- The shaft of a 400 W servo motor. Positions run from the mounting face; plus is toward the driven end.
- Driven end: 14 h6 to +30, keyway 5 N9 x 3 mm, M5 thread 10 mm deep.
- Lip seal for 15 mm, from -1 to +3.
- Front bearing: bore 15 mm, from -3.2 to -12.2, fitted from the driven end.
- Rotor core: bore 16 mm, from -15.5 to -44.5, pressed on from the rear, with a 1.5 mm balance ring of 16.1 mm bore at each end.
- Rear bearing: bore 12 mm, from -58 to -66, fixed both ways with a DIN 471 circlip behind it.
- Encoder hub: bore 8 mm, 6 mm deep, its face at -68.5, held by a set screw.
- Loads: 245 N sideways at +15, 74 N inward, 3.82 N m; up to 6000 rpm.
- Quantity: 50,000 a year.

Every neighbour slides on from one end or the other, so the diameters step down from a 19 mm collar both ways. The collar stops the front bearing on one side and the balance ring on the other.

C45 bar is turned between a centre in each end, and the seats are ground. The bearings' reactions are 347 and 102 N. Bending stress is highest in the relief beside the collar: 5210 N mm on 14.6 mm gives 17 MPa, which is low for C45. The reliefs let the grinding wheel run out, so that both bearings seat squarely.

The core's seat is 0.04 mm over its bore for a press fit. Behind it the shaft drops to 15.5 mm, so the core slides on freely up to its seat.

The seal runs on the same 15 mm diameter as the bearing, and a 1 mm ramp down to 14 mm leads its lip on. In plain C45 that track would be too soft: at 6000 rpm the lip runs at 4.7 m/s, which calls for about 55 HRC, and untreated C45 has less than 20, so the lip would wear a groove and leak. The track is therefore induction-hardened to at least 55 HRC from -2 to +3.3, 1 mm deep, before it is ground. The hardening must fade out before the keyway, which starts at +9.5, as its corners could crack in the quench. On the 8 mm tail, a flat 0.5 mm deep takes the hub's set screw.

The model, in CadQuery:

```python
"""Shaft."""

from math import radians, tan
import cadquery as cq

LEAD_IN = 0.3
PILOT_PLAY = 0.02
CLIP_PLAY = 0.05
BEARING_PRESS = 0.01
CORE_PRESS = 0.04
FRONT_BEARING, FRONT_BEARING_X = (15, 32, 9, 20.4), -3.2  # 6002
REAR_BEARING, REAR_BEARING_X = (12, 28, 8, 17.1), -58  # 6001
SHAFT_CLIP = (11.5, 1.1, 1, 1.8)
COLLAR_X = FRONT_BEARING_X - FRONT_BEARING[2]
REAR_SEAT_X = REAR_BEARING_X - REAR_BEARING[2]
STACK_X = -15.5
SHAFT_D, SHAFT_END, SEAL_LAND_X, SEAL_RAMP, SHAFT_CHAMFER = 14, 30, 3.3, 1, 0.5
KEYWAY_W = 5
KEYWAY_DEPTH = 3
KEYWAY_X = 9.5
END_THREAD, END_THREAD_L, END_DRILL, END_DRILL_L, END_CENTRE, TAIL_CENTRE = 5, 10, 4.2, 12.5, 6, 3
COLLAR_D, CORE_BORE, NECK_D, NECK_X, JOURNAL_END_X = 19, 16, 15.5, -48.5, -68.5
TAIL_D, TAIL_X, TAIL_FLAT, RELIEF_W, RELIEF_DEPTH = 8, -74, 0.5, 1.1, 0.2
BALANCE_T = 1.5


def half_section(*corners):
    """A closed outline of (diameter, z) corners, to be revolved about Z."""
    return cq.Workplane("XZ").polyline([(d / 2, z) for d, z in corners]).close()


def shaft_outline():
    """The shaft's (diameter, z) corners: from its end to the collar, and from its tail to the collar."""
    front, rear, core, tail = FRONT_BEARING[0] + BEARING_PRESS, REAR_BEARING[0] + BEARING_PRESS, CORE_BORE + CORE_PRESS, TAIL_D - PILOT_PLAY
    drive_end = [(SHAFT_D - 2 * SHAFT_CHAMFER, SHAFT_END), (SHAFT_D, SHAFT_END - SHAFT_CHAMFER), (SHAFT_D, SEAL_LAND_X + SEAL_RAMP), (front, SEAL_LAND_X),
                 (front, COLLAR_X), (COLLAR_D, COLLAR_X)]
    encoder_end = [(tail - 2 * LEAD_IN, TAIL_X), (tail, TAIL_X + LEAD_IN), (tail, JOURNAL_END_X), (rear - 2 * LEAD_IN, JOURNAL_END_X), (rear, JOURNAL_END_X + LEAD_IN),
                   (rear, REAR_BEARING_X), (NECK_D, REAR_BEARING_X), (NECK_D, NECK_X - SEAL_RAMP), (core, NECK_X), (core, STACK_X + BALANCE_T), (COLLAR_D, STACK_X + BALANCE_T)]
    return drive_end, encoder_end


def shaft_grooves():
    """Root diameter, rear flank and width of the two grinding reliefs and the circlip's groove."""
    return [(FRONT_BEARING[0] - 2 * RELIEF_DEPTH, COLLAR_X, RELIEF_W), (REAR_BEARING[0] - 2 * RELIEF_DEPTH, REAR_BEARING_X - RELIEF_W, RELIEF_W),
            (SHAFT_CLIP[0], REAR_SEAT_X - SHAFT_CLIP[2] - CLIP_PLAY, SHAFT_CLIP[1])]


drive_end, encoder_end = shaft_outline()
# The seal's track, from -2 to SEAL_LAND_X, is induction-hardened to at least 55 HRC before it is ground
shaft = half_section((0, SHAFT_END), *drive_end, *encoder_end[::-1], (0, TAIL_X)).revolve()
for root, flank, width in shaft_grooves():
    shaft = shaft.cut(cq.Workplane(origin=(0, 0, flank)).circle(COLLAR_D / 2).circle(root / 2).extrude(width))

# The threaded centre and the plain one carry the shaft while it is turned and ground
shaft = shaft.faces(">Z").workplane().cboreHole(END_DRILL, END_THREAD, END_THREAD_L, END_DRILL_L)
for centre, face, way in ((END_CENTRE, SHAFT_END, -1), (TAIL_CENTRE, TAIL_X, 1)):
    shaft = shaft.cut(half_section((0, face), (centre, face), (0, face + way * centre / 2 / tan(radians(30)))).revolve())

keyway = (
    cq.Workplane("YZ")
    .workplane(offset=SHAFT_D / 2 - KEYWAY_DEPTH)
    .center(0, SHAFT_END)
    .slot2D(2 * (SHAFT_END - KEYWAY_X), KEYWAY_W, 90)
    .extrude(KEYWAY_DEPTH)
)
shaft = shaft.cut(keyway)

# A flat for the magnet hub's set screw
flat = cq.Workplane(origin=(TAIL_D / 2 - TAIL_FLAT, 0, TAIL_X)).box(
    TAIL_D, TAIL_D, 2 * (JOURNAL_END_X - TAIL_X - SHAFT_CHAMFER), centered=(False, True, True)
)
result = shaft.cut(flat)
```
